Closes the left end of a scanner's water-filled tyre and turns with it. Stations are in mm outward from the wheel's middle.

- Bearing 25 x 32 x 4 at 46 to 50. It stays on the axle when the wheel is pulled off, yet must locate the wheel both ways.
- Shaft seal 25 x 32 x 4 at 40 to 44, wet side inward.
- Tyre lip: 2.5 thick, bore radius 22.6, outer face at 40.
- Steel ring inside the tyre: face at 37.1, rim at 37.9. On radius 19.9 it has M3 threads at 55° and every 90° on, and 3.2 mm holes at 10° and every 90° on. It can't be reached once the tyre is closed.
- A relief cartridge, 5.5 x 8, must reach the water through the ring's hole at 100°.
- Up to 0.2 bar of water inside. The floor comes within 30 of the axis, a fixed wall stands at 53.
- 150 a year.

Since the ring is out of reach, the flange has to find it blind. Two 3 mm pins pressed into its inner face enter the ring's holes at 10° and 190° and clock it. Four M3 screws then go in from outside. Their holes are wet, so each head has a 4.9 mm seat for an O-ring.

The flange meets the ring at station 37.1 and the lip at 40. The lip is left 2.1 mm of room, which squeezes it by 0.4 whatever the screws' torque.

The seal goes in from the wet side, and the water presses it onto a 2 mm web. The bearing sits beyond the web in a bore turned to 32.03 mm, which anodising closes to H7 (32.000 to 32.025 mm), and which slides off it. Two M3 screws on radius 18.7 keep it: their 6.9 mm flanged heads lap its outer ring by 0.75 mm. One of them laps the relief cartridge too.

The rim's radius of 28 stays off the floor. It is turned from 6061 and anodised all over, against the water.

The part in CadQuery (millimetres):

```python
"""Plain flange. Two pins find the ring and clock it before the screws reach it. The flange slides onto its bearing (H7 once anodised), and two screws' heads keep the outer ring at the web."""

from math import cos, radians, sin
import cadquery as cq


def polar(r, angle):
    """A point at radius r; the angle rises from X toward Y, counterclockwise as seen from outside."""
    return (r * cos(radians(angle)), r * sin(radians(angle)))


TYRE_END = 40
LIP_R = 22.6
LIP_T = 2.5
LIP_SQUEEZE = 0.4
BEAD_H = 0.8
FLANGE_R = 28
RING_RIM = TYRE_END - LIP_T + LIP_SQUEEZE
FLANGE_BOSS = RING_RIM - BEAD_H
BIG_BEARING_AT, BIG_BEARING, BIG_ABUTMENT_D = 46, (25, 32, 4), 30  # stainless 6705-2RS
BIG_SEAL_AT = 40
BIG_SEAL = (25, 32, 4)
LEFT_FACE = BIG_BEARING_AT + BIG_BEARING[2]
KEEPER_R, KEEPER_L, KEEPER_ANGLES = 18.7, 6, (85, 265)  # the screws whose heads lap the outer ring, and one the relief valve too
RING_SCREW_R = 19.9
RING_ANGLES, GUIDE_PIN, GUIDE_PIN_DEPTH = (10, 100, 190, 280), (3, 12), 5.5
RELIEF_D, RELIEF_L, RELIEF_PORT = 5.5, 8, 3  # the relief valve in the left flange
GASKET_SEAT_D, GASKET_SEAT_DEPTH = 4.9, 0.65  # O-ring 3 x 0.8 under an M3 head
THREADS = {1.6: (0.35, 1.25, 1.8), 2: (0.4, 1.6, 2.2), 3: (0.5, 2.5, 3.4), 5: (0.8, 4.2, 5.5)}
FIT = 0.03
BIG_SEAT_OVER = 0.03


def drilled(point, z, way, r, depth, wall):
    """The cutter of a drilled hole that starts at height z. way: +1 upward, -1 downward; wall: (r, depth) points from the drill's corner back to the mouth."""
    profile = [(0, -0.5), (0, depth + 0.6 * r), (r, depth), *wall]
    return (
        cq.Workplane("XZ", origin=(*point, z))
        .polyline([(x, way * d) for x, d in profile])
        .close()
        .revolve(360, (0, 0, 0), (0, 1, 0))
    )


def tapped(point, z, way, size, reach):
    """A tapped hole for a screw that goes in by reach."""
    pitch, core, _ = THREADS[size]
    depth, tap_depth = round(reach + 3.2 * pitch, 1), round(reach + 1.6 * pitch, 1)
    return drilled(point, z, way, core / 2, depth, [(core / 2, tap_depth), (size / 2, tap_depth), (size / 2, -0.5)])


def reamed(point, z, way, size, depth):
    r, countersink = size / 2, round(size + 0.6, 1)
    return drilled(point, z, way, r, depth, [(r, countersink / 2 - r), (countersink / 2 + 0.5, -0.5)])


GUIDE_PINS = [polar(RING_SCREW_R, angle) for angle in RING_ANGLES[::2]]
OUTER_SCREWS = [polar(RING_SCREW_R, angle + 45) for angle in RING_ANGLES]
KEEPERS = [polar(KEEPER_R, angle) for angle in KEEPER_ANGLES]
RELIEF_AT = polar(RING_SCREW_R, RING_ANGLES[1])

FLANGE_RIM = [
    (FLANGE_R - 0.9, LEFT_FACE),
    (FLANGE_R - 0.4, LEFT_FACE - 0.5),
    (FLANGE_R, TYRE_END + 1),
    (FLANGE_R, TYRE_END),
]
FLANGE_SPIGOT = [
    (LIP_R - 0.1, TYRE_END),
    (LIP_R - 0.1, FLANGE_BOSS + 0.4),
    (LIP_R - 0.5, FLANGE_BOSS),
]

# The seal goes in from the wet side, so that the water presses it onto the web; the bearing meets the web from outside.
SEAL_R, SEAL_BACK = BIG_SEAL[1] / 2, BIG_SEAL_AT + BIG_SEAL[2]
BIG_SEAL_SEAT = [
    (SEAL_R + 0.3, FLANGE_BOSS),
    (SEAL_R + 0.3, BIG_SEAL_AT),
    (SEAL_R, BIG_SEAL_AT + 0.5),
    (SEAL_R, SEAL_BACK),
    (BIG_ABUTMENT_D / 2, SEAL_BACK),
]
SEAT_R = (BIG_BEARING[1] + BIG_SEAT_OVER) / 2
BIG_BEARING_SEAT = [
    (BIG_ABUTMENT_D / 2, BIG_BEARING_AT),
    (SEAT_R, BIG_BEARING_AT),
    (SEAT_R, LEFT_FACE - 0.3),
    (SEAT_R + 0.3, LEFT_FACE),
]

flange = (
    cq.Workplane("XZ")
    .polyline([*FLANGE_RIM, *FLANGE_SPIGOT, *BIG_SEAL_SEAT, *BIG_BEARING_SEAT])
    .close()
    .revolve(360, (0, 0, 0), (0, 1, 0))
)

# the outer screws with their gasket seats, and the relief valve's port
flange = (
    flange.copyWorkplane(cq.Workplane("XY", origin=(0, 0, LEFT_FACE)))
    .pushPoints(OUTER_SCREWS)
    .cboreHole(3.3, GASKET_SEAT_D, GASKET_SEAT_DEPTH)
)
flange = (
    flange.copyWorkplane(cq.Workplane("XY", origin=(0, 0, LEFT_FACE)))
    .pushPoints([RELIEF_AT])
    .hole(RELIEF_PORT)
)

flange = flange.cut(reamed(RELIEF_AT, LEFT_FACE, -1, RELIEF_D - FIT, RELIEF_L - 0.2))
for point in KEEPERS:
    flange = flange.cut(tapped(point, LEFT_FACE, -1, 3, KEEPER_L))
for point in GUIDE_PINS:
    flange = flange.cut(reamed(point, FLANGE_BOSS, 1, GUIDE_PIN[0] - FIT, GUIDE_PIN_DEPTH + 2))

result = flange
```
